Design the moving plate of a robot's short lifting axis. It joins four guide blocks, a ball nut and the dispensing head. Datum: the screw's axis at the plate's mid-height; y points back.

- Guide blocks: 27 mm wide, faces at y = 6, centred at x = ±35, z = ±18. Each has four M3 threads, 3.5 mm deep, at ±10 and ±7.5 mm from its centre; use M3 x 16 screws from the front.
- A fixed plate stands at y = 19.
- Ball nut on a 12 mm screw that runs on up through the plate: body 24 x 25 mm, pointing up; flange 40 x 30 x 10 mm under z = -20; four M4 screws on a 32 mm circle.
- Head: M4 screws from the front at x = ±44, z = ±18. It weighs 10 kg in all and hangs 73 mm ahead of the screw.
- A switch flag on top: M3 at x = 37 and 46, y = 0.
- Screw force up to 670 N. 120 a year.

Everything bolts to one piece, so I mill it from 6061: 100 mm wide, 70 mm high and 24 mm thick, from y = -18 to the guide blocks at 6.

The nut's bore reaches y = 12 and would break out of that back face. A rib 36 mm wide runs back to y = 17. It leaves about 5 mm behind the bore, 2 mm to the fixed plate and 3.5 mm to the guide blocks on each side. An arch 41 mm wide is cut into the bottom for the nut's flange, so the flange adds nothing to the height and takes no travel.

The 10 kg hangs 73 mm ahead of the screw that holds it up. That is 7.2 N m over 36 mm, about 100 N on each block. The sixteen M3 heads are sunk 11 mm, leaving 13 mm under them, so a 16 mm screw enters a block by 3 mm and can't bottom in its 3.5 mm thread.

CAD program (build123d, mm):

```python
"""Z slide. Its rib holds the ball nut, whose flange lies in the arch below."""

import math
from build123d import *

UP = (0, 0, 1)
DOWN = (0, 0, -1)
RIGHT = (1, 0, 0)
FRONT = (0, -1, 0)
BACK = (0, 1, 0)
CUT = Mode.SUBTRACT
G1_8, G1_4, G1_2, G2_5 = 9.73, 13.16, 20.96, 75.18  # ISO 228 pipe threads
PITCH = {3: 0.5, 4: 0.7, 5: 0.8, 6: 1, 8: 1.25, 10: 1.5, 16: 2, G1_8: 0.907, G1_4: 1.337, G1_2: 1.814, G2_5: 2.309}
TAP_DRILL = {3: 2.5, 4: 3.3, 5: 4.2, 6: 5, 8: 6.8, 10: 8.5, 16: 14, G1_8: 8.8, G1_2: 19}
CLEAR = {3: 3.4, 4: 4.5, 5: 5.5, 6: 6.6}
COUNTERBORE = {3: 6, 4: 8, 5: 10, 6: 11}


def grid(us, vs):
    return [(u, v) for u in us for v in vs]


def both(u, middle=0):
    return middle - u, middle + u


def ring(count, radius, start=0, u=0, v=0):
    return [(u + radius * math.cos(a), v + radius * math.sin(a)) for a in (math.radians(start + k * 360 / count) for k in range(count))]


def facing(point, way, across=None):
    """A place whose z looks the given way."""
    return Location(Plane(origin=point, z_dir=way, x_dir=across or (BACK if abs(way[0]) == 1 else RIGHT)))


def on(way, level, spots):
    """Places on the face that looks that way from that level; a spot gives the two other coordinates, in the order x, y, z."""
    k = [abs(v) for v in way].index(1)
    return [facing((*spot[:k], level, *spot[k:]), way) for spot in spots]


FLAG_BOLTS = grid(both(4.5), [10])
BEAM_Z = 1100
CARRIAGE_W = 100
SCREW_OUT = 19
Z_BLOCK = dict(width=27, top=13, under=3, length=35, bolts=grid(both(10), both(7.5)), size=3, thread=3.5)  # MGN12C
Z_RAIL_X = both(35)
SLIDE_Z, SLIDE_H, SLIDE_FRONT, Z_BLOCKS, NUT_Z = 12, 70, -18, both(18), -20
NUT_BOLTS = ring(4, 16, 45)
Z_SWITCH_Y = -10
Z_FLAG_X = 41.5
BAR_X = 44
HEAD_Z = 1028
BAR_HIGH_BOLTS = (66, 102)


def block(xs, ys, zs, mode=Mode.ADD):
    """A box between two limits on each axis."""
    with Locations(tuple((a + b) / 2 for a, b in (xs, ys, zs))):
        Box(*(abs(b - a) for a, b in (xs, ys, zs)), mode=mode)


def boss(d, low, high, places=(Location(),), mode=Mode.ADD):
    """A cylinder along the z of each place."""
    with Locations(*[place * Pos(0, 0, (low + high) / 2) for place in places]):
        Cylinder(d / 2, abs(high - low), mode=mode)


def holes(places, d, depth):
    boss(d, -depth, 0, places, CUT)


def tapped(places, size, screw_in):
    """Blind tapped holes for a screw that goes in so far: two pitches more of thread, and two more of core hole."""
    holes(places, size, screw_in + 2 * PITCH[size])
    holes(places, TAP_DRILL[size], screw_in + 4 * PITCH[size])


def counterbored(places, size, through, sunk):
    holes(places, CLEAR[size], through)
    holes(places, COUNTERBORE[size], sunk)


def outline(corners):
    """A face through corners (u, v), or (u, v, radius) where they are rounded."""
    spots, edges = [], []
    for before, here, after in zip(corners[-1:] + corners[:-1], corners, corners[1:] + corners[:1]):
        p, radius = Vector(*here[:2]), here[2] if len(here) > 2 else 0
        a, b = (Vector(*before[:2]) - p).normalized(), (Vector(*after[:2]) - p).normalized()
        half = math.radians(a.get_angle(b)) / 2
        spots.append((p + a * (radius / math.tan(half)), p + (a + b).normalized() * (radius / math.sin(half) - radius), p + b * (radius / math.tan(half))) if radius else (p,))
    for here, after in zip(spots, spots[1:] + spots[:1]):
        if len(here) > 1:
            edges.append(Edge.make_three_point_arc(*here))
        if (after[0] - here[-1]).length > 1e-6:
            edges.append(Edge.make_line(here[-1], after[0]))
    return Face(Wire(edges))


def mirrored(half):
    """The corners of an outline that is symmetric about u = 0."""
    return half + [(-u, *rest) for u, *rest in reversed(half)]


def prism(axis, corners, limits, mode=Mode.ADD, spots=((0, 0),)):
    """An outline extruded along "x", "y" or "z" between two limits; its corners give the two other coordinates, in the order x, y, z."""
    plane = {"x": Plane.YZ.offset(min(limits)), "y": Plane.XZ.offset(-max(limits)), "z": Plane.XY.offset(min(limits))}[axis]
    with BuildSketch(plane) as sketch:
        with Locations(*spots):
            add(outline(corners))
    extrude(sketch.sketch, amount=abs(limits[1] - limits[0]), dir=plane.z_dir, mode=mode)


SLIDE_BLOCK_BOLTS = [(x + u, z + v) for x in Z_RAIL_X for z in Z_BLOCKS for u, v in Z_BLOCK["bolts"]]
SLIDE_BACK = SCREW_OUT - Z_BLOCK["top"]
HEAD_OVER_SLIDE = HEAD_Z - BEAM_Z - SLIDE_Z
SLIDE_SUNK = 11

with BuildPart() as part:
    prism("z", mirrored([(CARRIAGE_W / 2, SLIDE_FRONT), (CARRIAGE_W / 2, SLIDE_BACK), (18, SLIDE_BACK), (18, SCREW_OUT - 2)]), both(SLIDE_H / 2))
    block(both(20.5), (SLIDE_FRONT, SCREW_OUT), (-SLIDE_H / 2, NUT_Z), CUT)
    holes(on(DOWN, NUT_Z, [(0, 0)]), 24.2, 26)
    holes(on(UP, SLIDE_H / 2, [(0, 0)]), 14, SLIDE_H)
    tapped(on(DOWN, NUT_Z, NUT_BOLTS), 4, 10)
    counterbored(on(FRONT, SLIDE_FRONT, SLIDE_BLOCK_BOLTS), 3, SLIDE_BACK - SLIDE_FRONT, SLIDE_SUNK)
    tapped(on(FRONT, SLIDE_FRONT, grid(both(BAR_X), [HEAD_OVER_SLIDE + z for z in BAR_HIGH_BOLTS])), 4, 10.5)
    tapped(on(UP, SLIDE_H / 2, [(Z_FLAG_X + u, Z_SWITCH_Y + v) for u, v in FLAG_BOLTS]), 3, 4.5)

result = part.part
```
